- Job: the outer of two supports that carry the tilting head of a stage light. Together they hang from a truss, or spread apart as floor legs.
- Datum: middle of the tilt axis, x along it.
- Inner support: U-shaped, 35 mm wide, outer faces at x = ±137, underside 221.5 mm below the axis, outer bend radius 26.5 mm. This part lies against its arms and must swing past its base.
- Pivots: an M8 stud on the axis at each side. A hub of 23.5 mm presses on the outside. A rigid head between the arms keeps them apart.
- Base: M12 bolts at x = 0 and ±44 pass through both supports.
- Load: 138 N, half of the pair's worst case, from the two studs to the middle bolt alone, without yielding.
- Outdoor use, rough handling.
- 10,000 a year, at low cost.

The middle hole decides the thickness, as it leaves 22 mm of width. Each arm brings 69 N x 138 mm = 9.5 N·m; the head, by keeping the arms apart, takes off 69 x 138²/(2 x (138 + 75)) = 3.1. The rest makes 280 MPa in 2.5 mm strip; S355 steel yields at 355. 2 mm strip would reach 440.

The inner support's base has its edges 222.2 mm from the axis (221.5 down, 17.5 across). I put this base's inside face at 222.5 mm, so they pass with 0.3 mm before paint. The inside bend radius is 24 mm, tighter than the neighbour's 26.5, so the corners clear too.

The ends widen to 45 mm round 8.5 mm pivot holes, with a 20 mm radius at the neck. The base holes are 13 mm.

At this volume a progressive die pierces, blanks and bends the strip. The outer holes end 62 mm before the bends, so bending doesn't distort them. Powder coat protects the steel.

The part in CadQuery (millimetres):

```python
"""Yoke."""

import math

import cadquery as cq

CLEAR = {3: 3.4, 4: 4.5, 8: 8.5}
PIVOT_X = 132.5
YOKE_W, YOKE_DROP, YOKE_BEND, YOKE_END_D, YOKE_NECK_R = 35, 225, 24, 45, 20
YOKE_T = 2.5
BASE_HOLE_D, BASE_HOLES = 13, (-44, 0, 44)  # for the M12 bolt of a truss clamp
FRICTION_T = 2
INNER_X = PIVOT_X + FRICTION_T
YOKE_X = INNER_X + YOKE_T


def yoke_arm(length, reach):
    """One end of the strip, from its pivot hole down."""
    end_r = YOKE_END_D / 2
    half_w = YOKE_W / 2
    # centre of the neck's arc, tangent to the round end and to the strip's side
    neck_x = half_w + YOKE_NECK_R
    neck_y = -math.sqrt((end_r + YOKE_NECK_R) ** 2 - neck_x**2)
    k = end_r / (end_r + YOKE_NECK_R)
    return (
        cq.Workplane("YZ")
        .moveTo(-half_w, -length)
        .lineTo(half_w, -length)
        .lineTo(half_w, neck_y)
        .tangentArcPoint((k * neck_x, k * neck_y), relative=False)
        .threePointArc((0, end_r), (-k * neck_x, k * neck_y))
        .tangentArcPoint((-half_w, neck_y), relative=False)
        .close()
        .moveTo(0, 0)
        .circle(CLEAR[8] / 2)
        .extrude(reach, both=True)
    )


inside_x = YOKE_X
drop = YOKE_DROP

inside = (
    cq.Workplane("XZ")
    .rect(2 * inside_x, 2 * (drop - YOKE_T))
    .extrude(YOKE_END_D, both=True)
    .edges("|Y")
    .fillet(YOKE_BEND)
)
base_holes = (
    cq.Workplane("XY", origin=(0, 0, -drop - YOKE_T))
    .pushPoints([(x, 0) for x in BASE_HOLES])
    .circle(BASE_HOLE_D / 2)
    .extrude(3 * YOKE_T)
)

result = (
    cq.Workplane("XZ")
    .rect(2 * (inside_x + YOKE_T), 2 * drop)
    .extrude(YOKE_END_D, both=True)
    .edges("|Y")
    .fillet(YOKE_BEND + YOKE_T)
    .cut(inside)
    .intersect(yoke_arm(drop, inside_x + YOKE_T))
    .cut(base_holes)
)
```
